In the nose of a camera drone, the camera hangs between two metal webs. This piece joins it to the starboard one. Datum: the centre of the web's window, x forward, y up.

- Web: 2 mm thick. Window: 11.6 mm high, 17 mm long at mid-height, leaning back 35°, corner radii 2.4 and 6 mm, 0.4 mm chamfer on both rims. The flat round it is 13 mm high.
- The camera's side lies 2.5 mm inboard of the web and must not touch metal.
- Two M2 camera screws, 6.5 mm apart, one above the other when level.
- Tilt from 15° down to 40° up.
- Four camera places, 2 mm apart fore and aft, chosen by hand; the user must see how it is set.
- It damps motor vibration and stays in during a crash.
- 1,500 a year.

The window looks the same after half a turn, and that gives the adjustment. Pivots at 3 and 1 mm ahead of centre become 3 and 1 mm behind it when the piece is pushed out, turned and pressed back: four places, 2 mm apart. A small hole near one corner shows which way it sits.

It has to be soft enough to press in and to damp vibration, so it is moulded in TPU. The plug is 0.15 mm oversize on every side. A 0.2 mm bead round its end snaps into the far chamfer. The flange, 2.5 mm thick, fills the gap to the camera and lies on the inside of the web, so the camera keeps it from coming out.

Two arc slots, 2.2 mm wide, are each centred on the start of the other. One screw stays as the pivot while the other sweeps 63°, from 18° down to 45° up. The flange's edge and the slots have 1° of draft. The plug's short wall is straight, and the soft material springs out of the mould past the bead.

The model, in CadQuery:

```python
"""Right insert. The plug stands on z = 0 and points outboard; the flange lies under it."""

import math
import cadquery as cq

M2_CLEAR = 2.2
CAGE_X = 13.5
CAGE_WEB = 2
CAGE_SLANT = 35
WINDOW = (8.5, 5.8, 2.4, 6)
INSERT_FLANGE = (10.2, 6.5, 3, 6.5)
CAMERA_WIDTH = 20  # standard width of HD FPV cameras, held by M2 screws; a 19 mm camera takes a 0.5 mm washer on each side
INSERT_X = CAGE_X - CAGE_WEB / 2
INSERT_T = INSERT_X - CAMERA_WIDTH / 2
PLUG_SQUEEZE, PLUG_BEAD = 0.15, 0.2  # a side
PIVOTS = [(3, 3.1), (1, -3.1)]  # turned over, they give four camera places 2 mm apart
TILT_SWEEP = 63  # from 18 degrees down to 45 up
MARK_AT, MARK_D = (-7.5, 3.3), 1.3
DRAFT = 1


def lozenge(half_length, half_height, sharp, blunt, grow=0):
    """A rounded parallelogram that leans back like the nose; it is the same when turned by 180 degrees."""
    slant = math.radians(CAGE_SLANT)
    x, y = half_length + grow / math.cos(slant), half_height + grow
    half = [(x + y * math.tan(slant), -y), (x - y * math.tan(slant), y)]
    corners = half + [(-a, -b) for a, b in half]
    return (
        cq.Sketch()
        .polygon(corners + corners[:1])
        .vertices("not(<X or >X)")
        .fillet(blunt + grow)
        .reset()
        .vertices("<X or >X")
        .fillet(sharp + grow)
        .reset()
    )


def arc_slot(pivot, start, width, z=0):
    """The outline of a slot that runs from start about pivot."""
    arm = math.dist(pivot, start)
    first = math.atan2(start[1] - pivot[1], start[0] - pivot[0])
    last = first + math.radians(TILT_SWEEP)
    inner, outer = [
        [(pivot[0] + r * math.cos(a), pivot[1] + r * math.sin(a)) for a in (first, (first + last) / 2, last)]
        for r in (arm - width / 2, arm + width / 2)
    ]
    return (
        cq.Workplane("XY", origin=(0, 0, z))
        .moveTo(*inner[0])
        .threePointArc(inner[1], inner[2])
        .tangentArcPoint(outer[2], relative=False)
        .threePointArc(outer[1], outer[0])
        .tangentArcPoint(inner[0], relative=False)
        .close()
        .val()
    )


def insert_openings(way):
    """Two slots for the camera's screws, each an arc about the other's end, and the mark that tells which way round the insert sits."""
    spread = INSERT_T * math.tan(math.radians(DRAFT))
    openings = cq.Workplane("XY")
    for pivot, start in (PIVOTS, PIVOTS[::-1]):
        sections = [
            arc_slot(pivot, start, M2_CLEAR),
            arc_slot(pivot, start, M2_CLEAR + 2 * spread, way * INSERT_T),
        ]
        openings = openings.add(cq.Solid.makeLoft(sections, True))
    mark = cq.Solid.makeCone(
        MARK_D / 2, MARK_D / 2 + spread, INSERT_T, cq.Vector(*MARK_AT, 0), cq.Vector(0, 0, way)
    )
    return openings.add(mark)


flange = cq.Workplane("XY").placeSketch(lozenge(*INSERT_FLANGE)).extrude(-INSERT_T, taper=DRAFT)
plug = (
    cq.Workplane("XY")
    .placeSketch(lozenge(*WINDOW, grow=PLUG_SQUEEZE))
    .extrude(CAGE_WEB - 2 * PLUG_BEAD)
)

# A bead round the plug's end snaps into the window's outer chamfer; both its ramps are 45 degrees
bead = [(0, CAGE_WEB - 2 * PLUG_BEAD), (PLUG_BEAD, CAGE_WEB - PLUG_BEAD), (0, CAGE_WEB)]
bead_sections = [
    lozenge(*WINDOW, grow=PLUG_SQUEEZE + grow).moved(cq.Location(cq.Vector(0, 0, z)))
    for grow, z in bead
]
plug_end = cq.Workplane("XY").placeSketch(*bead_sections).loft(ruled=True)

result = flange.union(plug).union(plug_end)
for way in (1, -1):
    result = result.cut(insert_openings(way))
```
